An intermediate gear hangs inside the cover of a wrist gear case, on one bearing. I need the short axle that carries it from the aluminium cover.

Count from the floor of a round recess in the cover, 44 mm across and 3 deep, with a 9 mm hole through its middle to the outside; the cover is 8 mm thick there. The bearing, 15 x 35 x 15.9, has to lie from 5 to 20.9 mm, and only its inner ring may touch your part. The case ends at 24 mm.

At the drive's peak the gear pulls sideways with 4.3 kN, in either direction, at the bearing's middle. The axle must not tilt, or the teeth run on their edges. The bearing must not creep off. It runs in grease. 400 a year, one for each robot.

The pull tilts the axle with 4.3 kN x 13 mm = 56 N m, and soft aluminium has to hold that. So the axle gets a wide foot, 43.96 mm across and 4 thick, which fills the recess. An M8 screw of grade 12.9 draws it down from outside, on a steel washer 28 mm across and 3 thick: its bare head would press the aluminium with 420 MPa and sink in. With about 29 kN of preload the foot begins to lift only at 29 x 44 / 8 = 160 N m.

I turn it from 42CrMo4 as sold and grind the bearing seat to 15.01 mm. At the seat's root, round the tapped hole, bending gives about 113 MPa.

A 20 mm step, 1 mm high, keeps the foot off the bearing's outer ring. On the other side a circlip in a 14.3 mm groove holds the inner ring. The axle ends at 23.4 mm, inside the case. The M8 thread goes in 15 mm from the foot.

CAD program (build123d, mm):

```python
"""Idler stud. z = 0 is where the bearing begins, 5 mm above the recess's floor; the foot stands on that floor at z = -5."""

import math
from collections import namedtuple
from build123d import *

Z = Vector(0, 0, 1)
O = Vector(0, 0, 0)
CUT = Mode.SUBTRACT
STOCK = 4  # here it only lets the hole's cutter begin outside the metal
LEAD = 0.5
PLAY = 0.04
SNUG = 0.01
PITCH = {3: 0.5, 4: 0.7, 5: 0.8, 6: 1, 8: 1.25, 10: 1.5, 12: 1.75, 16: 2, 20: 2.5}
CORE = {3: 2.5, 4: 3.3, 5: 4.2, 6: 5, 8: 6.8, 10: 8.5, 12: 10.2, 16: 14, 20: 17.5}
CIRCLIPS = {15: (14.3, 1, 3.6), 20: (19, 1.2, 4), 35: (34, 1.5, 2.3), 55: (52, 2, 7.2)}  # DIN 471, by shaft: groove, thickness, lug; the one for 35 is a plain snap ring, with its width last
BEARINGS = {"61826": (130, 165, 18), "6011": (55, 90, 18), "6007": (35, 62, 14),
            "3204": (20, 47, 20.6), "6204": (20, 47, 14), "6904": (20, 37, 9), "6804": (20, 32, 7), "3202": (15, 35, 15.9), "22208": (40, 80, 28)}
IDLER_PIN = (12, 20, 12.5, 12)  # only the second counts here: the diameter of the step under the bearing
IDLER_STUD = (44, 4, 1)  # the far idler's stud: its foot's diameter and thickness, the step above it


def outline(points):
    """A face through corners (a, b); a third number rounds that corner."""
    spots, ends = [Vector(*p[:2]) for p in points], []
    for k, here in enumerate(spots):
        r = points[k][2] if len(points[k]) > 2 else 0
        back, ahead = (spots[k - 1] - here).normalized(), (spots[(k + 1) % len(spots)] - here).normalized()
        half = math.radians(back.get_angle(ahead)) / 2
        ends.append([here + back * (r / math.tan(half)), here + (back + ahead).normalized() * (r / math.sin(half) - r), here + ahead * (r / math.tan(half))] if r else [here])
    edges = []
    for corner, following in zip(ends, ends[1:] + ends[:1]):
        edges += [Edge.make_three_point_arc(*corner)] if len(corner) > 1 else []
        edges += [Edge.make_line(corner[-1], following[0])] if (corner[-1] - following[0]).length > 1e-6 else []
    face = Face(Wire(edges))
    return face if face.normal_at().Z > 0 else -face


def across(way, level=0.0):
    """The plane square to an axis, at that coordinate. Its own x and y are the two other axes, in their order."""
    plane = Plane.YZ if way.X else Plane.XZ if way.Y else Plane.XY
    return Plane(Vector(*map(abs, way)) * level, plane.x_dir, plane.z_dir)


def pose(at, way=Z, x=None, turn=0.0):
    """Puts a piece's z along way."""
    return Plane(at, x or across(way).x_dir, way).location * Rot(0, 0, turn)


def spun(profile, at=O, way=Z, mode=Mode.ADD):
    """A half section (radius, length) revolved about the axis through at."""
    revolve(pose(at, way) * (Plane.XZ * outline(profile)), Axis(at, way), mode=mode)


def chamfered(profile, size=LEAD):
    """A turned half section with its square outside corners broken."""
    area, out = sum(a[0] * b[1] - b[0] * a[1] for a, b in zip(profile, profile[1:] + profile[:1])), []
    for k, p in enumerate(profile):
        here = Vector(*p[:2])
        back, ahead = Vector(*profile[k - 1][:2]) - here, Vector(*profile[(k + 1) % len(profile)][:2]) - here
        c = p[2] if len(p) > 2 else min(size, 0.4 * back.length, 0.4 * ahead.length)
        outside = ahead.cross(back).Z * area > 0 and abs(back.dot(ahead)) < 1e-6 and p[0] > 0 and c
        out += [tuple(here + side.normalized() * c)[:2] for side in (back, ahead)] if outside else [p[:2]]
    return out


def stepped(outer, inner=()):
    """The half section of a turned piece from its steps, each (diameter, from, to), outside and inside."""
    line = lambda steps: [p for d, a, b in steps for p in ((d / 2, a), (d / 2, b))]
    points = line(outer) + line(inner or [(0, outer[0][1], outer[-1][2])])[::-1]
    return chamfered([p for k, p in enumerate(points) if p != points[k - 1]])


Flat = namedtuple("Flat", "name way level shape high")  # all inside shape is cleared, from level to high above it
Seat = namedtuple("Seat", "name way at d deep fit", defaults=(False,))  # a round pocket; a fit has a lead-in
Holes = namedtuple("Holes", "name way spots d deep kind sunk fine flat", defaults=("through", None, None, False))


def pitch_of(h):
    return h.fine or PITCH[h.d]


def core_of(h):
    return h.d - h.fine if h.fine else CORE[h.d]


def hole_end(h):
    return h.deep + ((2 if h.flat else 3) * pitch_of(h) if h.kind == "tapped" else 0.5 if h.kind == "reamed" else 0)


def hole_section(h):
    core, end = core_of(h) if h.kind == "tapped" else h.d, hole_end(h)
    point = 0.3 * core if h.kind in ("tapped", "blind", "reamed") and not h.flat else 0
    mouth = [(h.sunk[0] / 2, STOCK + 2), (h.sunk[0] / 2, -h.sunk[1]), (h.d / 2, -h.sunk[1])] if h.sunk else [(h.d / 2, STOCK + 2)]
    thread = [(h.d / 2, -h.deep), (core / 2, -h.deep)] if h.kind == "tapped" else []
    return [(0, STOCK + 2), *mouth, *thread, (core / 2, -end), (0, -end - point)]


def cutters(f):
    """The metal that a feature takes away."""
    if isinstance(f, Flat):
        return [Solid.extrude(across(f.way, f.level) * f.shape, f.way * f.high)]
    if isinstance(f, Seat):
        mouth = [(0, 1), (f.d / 2 + LEAD + 1, 1), (f.d / 2, -LEAD)] if f.fit else [(0, 1), (f.d / 2, 1)]
        half, spots = [*mouth, (f.d / 2, -f.deep), (0, -f.deep)], [f.at]
    else:
        half, spots = hole_section(f), f.spots
    tool = Solid.revolve(Plane.XZ * outline(half), 360, Axis.Z)
    return [pose(p, f.way) * tool for p in spots]


def machine(features):
    for kinds in (Flat, Seat, Holes):
        if tools := [tool for f in features if isinstance(f, kinds) for tool in cutters(f)]:
            add(tools, mode=CUT)


def groove_of(d, at):
    """Diameter, from and to of the groove for a circlip that begins there."""
    return CIRCLIPS[d][0], at - 0.05, at + CIRCLIPS[d][1] + 0.05


def groove(d, at):
    floor, a, b = groove_of(d, at)
    spun([(floor / 2, a), (d / 2 + 1, a), (d / 2 + 1, b), (floor / 2, b)], mode=CUT)


IDLER_RACE = BEARINGS["3202"]
STUD_FOOT, STUD_SEAT = -IDLER_STUD[1] - IDLER_STUD[2], (IDLER_RACE[0] + SNUG, 0, IDLER_RACE[2] + 2.5)
IDLER_STUD_SECTION = stepped([(IDLER_STUD[0] - PLAY, STUD_FOOT, -IDLER_STUD[2]), (IDLER_PIN[1], -IDLER_STUD[2], 0), STUD_SEAT])
IDLER_STUD_HOLE = Holes("screw", -Z, [STUD_FOOT * Z], 8, 15, "tapped")

with BuildPart() as p:
    spun(IDLER_STUD_SECTION)
    groove(IDLER_RACE[0], IDLER_RACE[2])
    machine([IDLER_STUD_HOLE])

result = p.part
```
